- Closes the neck of a globe valve, and is the fixed nut and seal housing for its stem. Heights are from the pipe axis.
- Body: M30 x 1.5 female thread, 23.5 to 32.7 mm; recess 35 mm across with its floor at 33.7 mm; rim at 36 mm. A 1.5 mm PTFE gasket, 30.1 mm bore, lies in the recess and must take all the tightening load, 40 N m.
- Stem, fitted from below: 8 mm shank; Tr 10 x 1.5 thread at 24.2 to 44.2 mm shut, 10.5 mm higher open. A 12.5 mm collar with a 45° upper face must stop it with the collar's top edge at 29.15 mm.
- Disc: reaches 26 mm when open.
- Packing: 1 mm washer and two rings 8 x 14 x 4 mm, then a gland with a 13.9 mm sleeve entering 3.5 mm.
- Packing nut: M20 x 1, lower edge at 60 mm, later 57.6 mm.
- Stem thrust 3.3 kN when shut, 2.3 kN at the upper stop; water at 16 bar, tested at 24, to 90 °C.
- Yearly need: 20,000.

One piece has to hold two outside threads, the stem's nut and the packing chamber on one axis. I cast it in 316 by the lost-wax process, which leaves the 21 mm spanner hexagon finished, and turn the rest. The spigot and stem threads are cut in one chucking.

A 34.9 mm step enters the recess and presses the gasket. The flange stops 0.3 mm above the neck, so it cannot take the load off the gasket. The spigot has a plain run-out behind its thread, where the gasket sits.

A 15 mm pocket in the spigot clears the stem's collar and ends in a 45° cone from 12 mm inward, the upper stop. Above it the stem thread runs for 24.6 mm, which leaves 12.7 mm engaged when the valve is shut.

The chamber is 14 mm across and 12.5 mm deep, bored smooth for the packing. About 2.4 mm of wall remains under the M20 thread.

The model, in FreeCAD:

```python
"""Bonnet."""

import FreeCAD as App
import Part
from FreeCAD import Vector
from math import cos, radians, sin, tan

EDGE = 0.4  # broken edges
NECK_TOP = 36
FLANGE_D = 40
PORT_D = 20
SEAT_Z = 8.5
SEAT_DEEP = 1
SEAT_ANGLE = 30
SPIGOT_D = 30
SPIGOT_END = 26
RECESS_D, RECESS_DEEP, STEP_PLAY = 35, 2.3, 0.1
GASKET_T = 1.5
SEAM = 0.3  # the flange stands off the neck, so that it can be retightened
DISC_TIP_D = 19.6
DISC_FLOOR = 4
STOP_D = 12.5
STOP_TOP = 7.5
DRIVE_D = 10
STROKE, LIFT = 10.5, 7.5
FLANGE_TOP = 40.5
HEX_AF, HEX_D, HEX_TOP, HEX_CONE, HEX_BLEND = 21, 23, 48.5, 1.2, 0.8
TOP_D = 20
BONNET_TOP, TOP_LEAD = 67.5, 0.7
POCKET_D, BACK_SEAT_D = 15, 12
SPIGOT_LEAD = 1
CHAMBER_D, CHAMBER_FLOOR = 14, 55
SEAT_SLOPE = tan(radians(SEAT_ANGLE))
GASKET_FLOOR = NECK_TOP - RECESS_DEEP
STEP_Z = GASKET_FLOOR + GASKET_T
STEP_D = RECESS_D - STEP_PLAY
DISC_SHUT = SEAT_Z - SEAT_DEEP - (PORT_D - DISC_TIP_D) / 2 / SEAT_SLOPE
DISC_Z = DISC_SHUT + LIFT
STEM_Z = DISC_Z + DISC_FLOOR
BACK_SEAT_Z = STEM_Z + STROKE - LIFT + STOP_TOP + (STOP_D - BACK_SEAT_D) / 2


def turned(profile):
    """A solid of revolution from points (radius, height) about Z."""
    points = [Vector(r, 0, z) for r, z in profile]
    face = Part.Face(Part.makePolygon(points + points[:1]))
    return face.revolve(Vector(0, 0, 0), Vector(0, 0, 1), 360)


def bonnet_hexagon():
    """The spanner flats, with rounded-off corners and a cone up to the shank."""
    blank = turned([(0, FLANGE_TOP), (HEX_D / 2, FLANGE_TOP), (HEX_D / 2, HEX_TOP),
                    (TOP_D / 2, HEX_TOP + HEX_CONE), (0, HEX_TOP + HEX_CONE)])
    # turn the seam into the middle of a flat, so that no rounded corner is split
    blank.rotate(Vector(0, 0, 0), Vector(0, 0, 1), 30)
    corner = HEX_AF / 2 / cos(radians(30))
    points = [Vector(corner * cos(radians(60 * i)), corner * sin(radians(60 * i)), 0) for i in range(6)]
    flats = Part.Face(Part.makePolygon(points + points[:1])).extrude(Vector(0, 0, BONNET_TOP))
    return blank.common(flats)


def bonnet_with(profile):
    """A turned profile with the hexagon blended onto its flange."""
    reach = HEX_D / 2 + 1
    foot = App.BoundBox(-reach, -reach, FLANGE_TOP - 0.1, reach, reach, FLANGE_TOP + 0.1)
    body = turned(profile).fuse(bonnet_hexagon())
    return body.makeFillet(HEX_BLEND, [e for e in body.Edges if foot.isInside(e.BoundBox)])


spigot, flange, top, back_seat = SPIGOT_D / 2, FLANGE_D / 2, TOP_D / 2, BACK_SEAT_D / 2
step, underside = STEP_D / 2, NECK_TOP + SEAM
pocket, drive, chamber = POCKET_D / 2, DRIVE_D / 2, CHAMBER_D / 2

bonnet = bonnet_with([(0, SPIGOT_END), (spigot - SPIGOT_LEAD, SPIGOT_END),
                      (spigot, SPIGOT_END + SPIGOT_LEAD), (spigot, STEP_Z), (step, STEP_Z), (step, underside),
                      (flange, underside), (flange, FLANGE_TOP - EDGE), (flange - EDGE, FLANGE_TOP),
                      (top, FLANGE_TOP), (top, BONNET_TOP - TOP_LEAD), (top - TOP_LEAD, BONNET_TOP), (0, BONNET_TOP)])
bonnet = bonnet.cut(turned([(0, SPIGOT_END), (pocket, SPIGOT_END), (pocket, BACK_SEAT_Z),
                            (back_seat, BACK_SEAT_Z), (drive, BACK_SEAT_Z + back_seat - drive),
                            (drive, CHAMBER_FLOOR), (chamber, CHAMBER_FLOOR),
                            (chamber, BONNET_TOP - EDGE), (chamber + EDGE, BONNET_TOP), (0, BONNET_TOP)]))

result = bonnet
Part.show(result)
```
